Two 6205 ball bearings carry the overhung rotor of a spin rinse dryer, and this part keeps their inner rings 56 mm apart, face to face, while an M20 × 1 lock nut clamps the whole stack on the shaft. Between the rings the shaft measures 25.01 mm for the first and last millimetre and 24.5 mm elsewhere; the rings' faces end at 33.6 mm diameter, where the bearing seals begin, and the housing around has a 46 mm bore. A spring pushes the rear outer ring forward, where it has 1 mm before it meets a shoulder, so a short spacer uses up that travel; it turns with the shaft at up to 2,800 rpm, and 300 are needed a year.

What counts here is length: if the spacer is short, the rear outer ring nears its shoulder, and once it touches, the spring no longer preloads the bearings. So I bore it from 304 tube and face both ends on the lathe to 56 mm, square to the bore, since they also align the clamped rings.

The bore is 25.1 mm. It slides over the 25.01 mm bearing seat, and the last millimetre of full diameter at each end of the shaft's gap centres it within 0.05 mm. Its 137 g off centre by that much add about 7 g mm of unbalance.

The outside is 32 mm, which stays 0.8 mm inside the rings' edge and so off the seals, and clears the housing by 7 mm all round. The section is 309 mm², so even 10 kN from the nut would press it with only 32 MPa. Stainless steel needs no coating, which would add to the length.

The model, in OpenSCAD:

```openscad
// Bearing spacer.

$fn = 96;

bearings_at = [280, 351];
bearing = [25, 52, 15];  // 6205
spacer_d = 32;

bore = bearing[0] + 0.1;
length = bearings_at[1] - bearings_at[0] - bearing[2];
eps = 0.01;

difference() {
    cylinder(d = spacer_d, h = length);
    translate([0, 0, -eps])
        cylinder(d = bore, h = length + 2 * eps);
}
```
